- Main piece of a rocking guard over a hot cutter. Film pulled forward clings to it, rocks it down 7.5° and so meets the cutter; the cut end stays on it.
- Datum: rocking axis at rest (forward, up), mm. Side walls stand 235 from the middle.
- Cutter edge: (42.5, 35.5), fixed, 454 long. It must lie at least 2 below the holder's edge at rest and stand at least 1 above it after the stroke.
- Two rocker arms fit from below at height 12.5, with 3.2 rivets 222 from the middle, at -9 and 1 forward.
- A rubber grip strip, foot 10 deep and 396 long, is glued on at height 13.5, from -17 to -7.
- Rollers: 19 across, at (-25.5, 29.5) and (-46.5, 3.5).
- A front rail bolts to a face 22 ahead that leans back 12°: M3, 224 from the middle, 21 up the face.
- A leaning hand: 50 N. Warm, wiped often. 2,000 a year.

The three faces asked for, a floor for rubber and rivets, a leaning wall for the rail and a ledge for the film, follow from each other as one Z-shaped fold in 1 mm stainless. So it is laser cut, folded and brushed, with no joints to trap dirt.

The ledge's front edge sets the cut. At rest it is 38.8 mm above the axis, 3.3 mm over the cutter. After 7.5° it has sunk to 34.1 mm, and the cutter stands 1.4 mm out.

The wall is also the beam between the rocker arms. It is about 21 mm tall, and 50 N at mid-span gives 50 × 444 / 4 = 5,550 Nmm. The wall alone then sees 75 MPa, against a yield of about 205.

The floor ends 33.5 mm behind the axis, short of the lower roller. The width of 464 mm leaves 3 mm to each side wall. At both ends the ledge is cut back by 4.5 mm, with rounded corners; there it still lies 2.4 mm over the cutter.

The model, in CadQuery:

```python
"""Film holder."""

from math import cos, radians, sin
import cadquery as cq

T = 1  # sheet; it is bent at an inside radius of T
M3 = 3.4
RIVET_HOLE = 3.3
INNER = 235  # from the middle to a side's inner face
OUTER = INNER + T
LEAN = 12
GUARD_HALF, FLOOR_Z, FLOOR_REAR = 232, 13.5, -33.5
WALL, LEDGE_Z, LEDGE_FRONT, LEDGE_NOTCH = 21, 31, 41, (216, 36.5)
GUARD_SCREW = (224, 21)
ROCKER_RIVET_X = 222
ROCKER_RIVETS = (-9, 1)
SIDES = (-1, 1)  # the operator's right and left


def turned(point, angle):
    c, s = cos(radians(angle)), sin(radians(angle))
    return point[0] * c - point[1] * s, point[0] * s + point[1] * c


def foot(wall, z):
    """The point at height z on a face of the leaning wall."""
    return (wall - z * sin(radians(LEAN))) / cos(radians(LEAN)), z


def both(x, ys):
    return [(s * x, y) for s in SIDES for y in ys]


def along_x(*points):
    """Selects the long edges through points (y, z)."""
    first, second = [cq.selectors.NearestToPointSelector((0, *p)) for p in points]
    return first + second


LEDGE_PLANE = cq.Plane(
    origin=(0, *turned((0, LEDGE_Z), LEAN)),
    xDir=(1, 0, 0),
    normal=(0, *turned((0, 1), LEAN)),
)
WALL_PLANE = cq.Plane(
    origin=(0, *turned((WALL, 0), LEAN)),
    xDir=(1, 0, 0),
    normal=(0, *turned((-1, 0), LEAN)),
)

# the folded sheet: floor, leaning wall and ledge
foot_outside = foot(WALL + T, FLOOR_Z - T)
foot_inside = foot(WALL, FLOOR_Z)
ledge_inside = turned((WALL + T, LEDGE_Z - T), LEAN)
ledge_outside = turned((WALL, LEDGE_Z), LEAN)
holder = (
    cq.Workplane("YZ", origin=(-GUARD_HALF, 0, 0))
    .polyline([
        (FLOOR_REAR, FLOOR_Z - T),
        foot_outside,
        ledge_inside,
        turned((LEDGE_FRONT, LEDGE_Z - T), LEAN),
        turned((LEDGE_FRONT, LEDGE_Z), LEAN),
        ledge_outside,
        foot_inside,
        (FLOOR_REAR, FLOOR_Z),
    ])
    .close()
    .extrude(2 * GUARD_HALF)
    .edges(along_x(foot_outside, ledge_outside))
    .fillet(2 * T)
    .edges(along_x(foot_inside, ledge_inside))
    .fillet(T)
)

# notches at the ends of the ledge, with a rounded corner
x, y = LEDGE_NOTCH
corner = 4
for s in SIDES:
    notch = (
        cq.Workplane(LEDGE_PLANE)
        .moveTo(s * x, y + 9)
        .lineTo(s * x, y)
        .lineTo(s * (GUARD_HALF - corner), y)
        .tangentArcPoint((s * GUARD_HALF, y - corner), relative=False)
        .lineTo(s * OUTER, y - corner)
        .lineTo(s * OUTER, y + 9)
        .close()
        .extrude(-2 * T)
    )
    holder = holder.cut(notch)

# screw holes in the wall
holder = holder.cut(
    cq.Workplane(WALL_PLANE)
    .pushPoints(both(GUARD_SCREW[0], GUARD_SCREW[1:]))
    .circle(M3 / 2)
    .extrude(-2 * T)
)

# rivet holes in the floor
holder = holder.cut(
    cq.Workplane("XY")
    .pushPoints(both(ROCKER_RIVET_X, ROCKER_RIVETS))
    .circle(RIVET_HOLE / 2)
    .extrude(FLOOR_Z + T)
)

result = holder
```
